Water must not follow the thumb's shaft into a prosthetic hand. The shaft is a square bar of 10.2 mm that swings to and fro by 90°, at up to 85°/s. We need a seal that goes on it from the end; 300 a year.

Take the swing axis as z. A plastic drum turns with the shaft, and its flat end is at z = 0. Facing it at z = 1.3 is a fixed, painted plastic wall with a 15.6 mm hole for the shaft. Round the gap there is a pocket 21.2 mm across. The wall is in two halves, so its face may have a fine seam, and the gap may vary by about 0.1 mm.

Expect splashes and sweat, not pressure. The motor has little torque to spare, so drag must stay low. Grease is allowed.

A square shaft can't run in a round lip, so the seal turns with the shaft and wipes the wall's face. That is a V-ring, moulded in NBR, which takes grease well.

Its body is a disc 1 mm thick with a square hole of 9.7 mm. The square carries it round, and its back lies on the drum's end. A hole just as wide as the shaft would have no squeeze at all, so water that creeps in between disc and drum could follow the shaft through it. At 9.7 mm the hole is stretched by 5% and grips the shaft all round.

From the body a thin lip flares out to 20 mm across. That puts the contact near 10 mm radius, well outside the 15.6 mm hole, and leaves 0.6 mm to the pocket's wall while the seal is free. On the shaft the hole's corners move out by 0.35 mm and the lip by less, so it still clears that wall. Free, the lip reaches z = 1.6, so the wall bends it back by 0.3 mm. That is enough to follow a seam or a gap 0.1 mm wider, and a lip only bent, not squeezed, drags little. Its edge is 0.3 mm wide and runs in grease.

CAD program (build123d, mm):

```python
"""Swing seal. A V-ring that turns with the square shaft; its greased lip runs on the face of the fixed wall. Drawn free"""

from build123d import *

TONGUE_W = 10.2
NOSE_GRIP = 0.5  # the hole is so much narrower than the shaft, and is stretched over it
THENAR_X = (9.6, 40.3)
WIPE = 0.3
LIP_T = 0.8
LIP_TIP = 0.3
SWING_SEAL_R, SWING_SEAL_T, SWING_SEAL_FACE, NOSE_HOLE = 10, 1, 41.6, 15.6


def block(x0, x1, y0, y1, z0, z1):
    return Solid.make_box(x1 - x0, abs(y1 - y0), z1 - z0, Plane((x0, min(y0, y1), z0)))


def half_section(points):
    """A turned piece's section (radius, z), to revolve about z."""
    return Face(Wire.make_polygon([(r, 0, z) for r, z in points]))


def lathed(points, *cuts):
    with BuildPart() as piece:
        revolve(half_section(points), Axis.Z)
        if cuts:
            add(list(cuts), mode=Mode.SUBTRACT)
    return piece.part


tip, body, hub, half = SWING_SEAL_FACE - THENAR_X[1] + WIPE, SWING_SEAL_T, NOSE_HOLE / 2, (TONGUE_W - NOSE_GRIP) / 2

result = lathed([(0, 0), (hub + 0.3, 0), (SWING_SEAL_R, tip - LIP_T), (SWING_SEAL_R, tip), (SWING_SEAL_R - LIP_TIP, tip), (hub + 0.4, body), (0, body)],
              block(-half, half, -half, half, 0, body))
```
